Pinion that turns, and holds, the unbalanced C of an X-ray stand about a horizontal axis.

- Shaft: straight-sided spline, 8 keys, 32 mm inside, 36 mm outside, keys 6 mm wide. z = 0 is its shoulder, and a circlip sits at z = 38.
- The shaft bears 18 kN across it at most.
- Mating gear: module 3, 80 teeth, at z = 7 to 37.
- Load: 237 N m running. The brake grips with 420 N m at the shaft, and must hold at least 1,500 N m at the gear.
- The drive is inserted with this part fitted, through an 80 mm hole.
- Lightly greased, inside a closed column. 300 a year.

Two limits bracket the tooth count. Holding 1,500 N m with 420 needs 3.6:1, so 22 teeth at most. Keeping the shaft under 18 kN needs a pitch radius of 420 / (18 x 0.94) = 24.8 mm, so at least 17. Twenty teeth give 4:1, 1,680 N m at the gear and 14.9 kN on the shaft.

A braked stop puts 14 kN on the teeth, or about 14,000 / (30 x 3 x 0.32) = 485 MPa at the root. That is rare but high, so the material is 42CrMo4, hobbed and hardened at the teeth.

The spline's slots run the full 38 mm. Eight flanks, 2 mm deep at 17 mm radius, carry 420 N m at about 41 MPa. About 8 mm of metal remains between slot and tooth root. The teeth start at z = 6, after a 48 mm hub that meets the shoulder. The 66 mm tip circle passes the hole.

The part in build123d (millimetres):

```python
"""Roll pinion. Holds the unbalanced C, and so sits on a spline.
It is drawn the other way up from the brief: here z = 0 is the circlip's end, and the hub meets the shaft's shoulder at z = 38."""

import math
from build123d import *

MODULE, BACKLASH = 3, 0.03  # taken off each tooth
PINION_TEETH = 20
PINION_WIDTH = 32
PINION_HUB = (40, 6)
SPLINE = (8, 32, 36, 6)
ROLL_PINION_HUB = 48
UP = (Align.CENTER, Align.CENTER, Align.MIN)


def polar(radius, degrees):
    return radius * math.cos(math.radians(degrees)), radius * math.sin(math.radians(degrees))


def outline(*corners):
    """A face in XY through corners (x, y) or (x, y, radius)."""
    face = Face(Wire.make_polygon([c[:2] for c in corners]))
    for x, y, radius in (c for c in corners if len(c) > 2 and c[2]):
        face = face.fillet_2d(radius, [face.vertices().sort_by_distance((x, y, 0))[0]])
    return face if face.normal_at().Z > 0 else -face


def turned(*profile):
    """A half section (radius, z) turned about z."""
    return Solid.revolve(Plane.XZ * outline(*profile), 360, Axis.Z)


def tooth(module, teeth, angle):
    """The edges of one involute tooth and the gap after it, about that angle. The hob's root radius is left out"""
    pitch = module * teeth / 2
    base, tip, root = pitch * math.cos(math.radians(20)), pitch + module, pitch - 1.25 * module
    involute = lambda r: math.tan(math.acos(base / r)) - math.acos(base / r)
    half = lambda r: math.degrees((math.pi * module / 2 - BACKLASH) / (2 * pitch) + involute(pitch) - involute(max(r, base)))
    flank = (max(root, base), (max(root, base) + tip) / 2, tip)
    edges = []
    for side in (-1, 1):
        points = [polar(r, angle + side * half(r)) for r in flank]
        edges.append(Edge.make_three_point_arc(*points) if teeth < 200 else Edge.make_line(points[0], points[2]))
        if base > root:
            edges.append(Edge.make_line(polar(root, angle + side * half(root)), points[0]))
    edges.append(Edge.make_line(polar(tip, angle - half(tip)), polar(tip, angle + half(tip))))
    edges.append(Edge.make_line(polar(root, angle + half(root)), polar(root, angle + 360 / teeth - half(root))))
    return edges


def gear_face(module, teeth):
    face = Face(Wire([edge for k in range(teeth) for edge in tooth(module, teeth, 360 * k / teeth)]))
    return face if face.normal_at().Z > 0 else -face


PINION_LENGTH = PINION_WIDTH + PINION_HUB[1]


def chamfered_bore(d, length):
    return turned((0, 0), (d / 2 + 0.5, 0), (d / 2, 0.5), (d / 2, length - 0.5), (d / 2 + 0.5, length), (0, length))


def spline_face(play):
    count, bore, outside, width = SPLINE
    with BuildSketch() as section:
        Circle(bore / 2 - 0.2)
        with PolarLocations(0, count):
            Rectangle(outside / 2 + 5 * play, width + play, align=(Align.MIN, Align.CENTER))
    return section.face()


with BuildPart() as gear:
    extrude(gear_face(MODULE, PINION_TEETH), PINION_WIDTH)
    Cylinder(ROLL_PINION_HUB / 2, PINION_LENGTH, align=UP)
    add(chamfered_bore(SPLINE[1] + 0.02, PINION_LENGTH), mode=Mode.SUBTRACT)
    extrude(spline_face(0.03), PINION_LENGTH, mode=Mode.SUBTRACT)

result = gear.part
```
